This part hangs the main battery under the rear of a small robot, and students take it off to change the battery. Heights are from the underside of the frame's two side rails.
- Battery: 134 mm across the robot, 67 mm fore and aft, 60 mm high, 1.3 kg, with 6 mm tabs on top. Two cable ties strap it down.
- Four M4 studs stand 10 mm down from the rails, 260 mm apart across the robot and 44 mm fore and aft. Hand nuts go on them.
- The side rails are 20 mm wide, with outer faces 280 mm apart.
- The deck's underside is 20 mm up, and the tabs must stay clear of it.
- Nothing may hang lower than 70 mm down.
- Allow for jolts of three times the weight.
- One is needed a year.

Battery and tabs stand 66 mm high, and only 20 mm of that fits above the rails' underside. The floor of the tray must therefore lie more than 46 mm down. I set it at 50 mm, which leaves 4 mm over the tabs, and the tray's own underside is at 52 mm.

One strip of 2 mm 5052, laser-cut and bent four times into a hat, gives floor, walls and flanges without a joint. It is 140 mm wide inside, for 3 mm of play at each end of the battery. The strip is 67 mm wide like the battery, so the ties wrap both snugly.

The flanges reach out to the rails' outer faces and have four 4.5 mm holes. A jolt puts 19 N on each side, 59 mm from the studs: 1.1 N m on a 67 × 2 mm section, or 25 MPa.

The model, in FreeCAD:

```python
"""Battery tray. x runs across the robot, and z = 0 is the tray's underside, 52 mm below that of the rails; FRAME_TOP and TRAY_Z are heights above the ground."""

import FreeCAD as App
import Part
from FreeCAD import Vector

SHEET, BEND_R = 2, 2  # bent aluminium sheet and its inside radius
CLEAR = {2: 2.4, 2.5: 2.9, 3: 3.4, 4: 4.5, 5: 5.5}  # ISO 273 clearance holes
RAIL = 20
FRAME_W = 280
FRAME_TOP = 125
RAIL_Y = (FRAME_W - RAIL) / 2
BATTERY = (67, 134, 60)
TRAY_Z = 53
TRAY_W = BATTERY[0]
TRAY_L = 142
TRAY_SCREWS = 44
TRAY_H = FRAME_TOP - RAIL - TRAY_Z
TRAY_PATH = [(s * x, z) for s in (-1, 1) for x, z in ((FRAME_W / 2, TRAY_H - SHEET / 2), (TRAY_L / 2, TRAY_H - SHEET / 2), (TRAY_L / 2, SHEET / 2))[::-s]]


def bent_section(path, thickness=SHEET, radius=BEND_R):
    """The edge of a strip that is bent along the middle line of its sheet, with square bends."""
    points = [Vector(x, 0, z) for x, z in path]
    r = radius + thickness / 2
    first = (points[1] - points[0]).normalize()
    last = (points[-1] - points[-2]).normalize()
    sides, ends = [], []
    for h in (-thickness / 2, thickness / 2):
        start = points[0] + Vector(-first.z, 0, first.x) * h
        end = points[-1] + Vector(-last.z, 0, last.x) * h
        ends.append((start, end))
        edges = []
        for before, corner, after in zip(points, points[1:], points[2:]):
            u = (corner - before).normalize()
            v = (after - corner).normalize()
            centre = corner + (v - u) * r
            a = corner - u * r + Vector(-u.z, 0, u.x) * h
            b = corner + v * r + Vector(-v.z, 0, v.x) * h
            middle = centre + (corner - centre).normalize() * (a - centre).Length
            edges.append(Part.LineSegment(start, a).toShape())
            edges.append(Part.Arc(a, middle, b).toShape())
            start = b
        edges.append(Part.LineSegment(start, end).toShape())
        sides.append(edges)
    cap_start = Part.LineSegment(ends[1][0], ends[0][0]).toShape()
    cap_end = Part.LineSegment(ends[0][1], ends[1][1]).toShape()
    return Part.Face(Part.Wire(sides[0] + [cap_end] + sides[1][::-1] + [cap_start]))


def drill(shape, places, d, depth):
    """Holes down from each place."""
    return shape.cut([Part.makeCylinder(d / 2, depth, Vector(x, y, z - depth)) for x, y, z in places])


TRAY_HOLES = [(s * RAIL_Y, y * TRAY_SCREWS / 2, TRAY_H) for s in (-1, 1) for y in (-1, 1)]

section = bent_section(TRAY_PATH).translated(Vector(0, -TRAY_W / 2, 0))
tray = section.extrude(Vector(0, TRAY_W, 0))
tray = drill(tray, TRAY_HOLES, CLEAR[4], SHEET)

result = tray
Part.show(result)
```
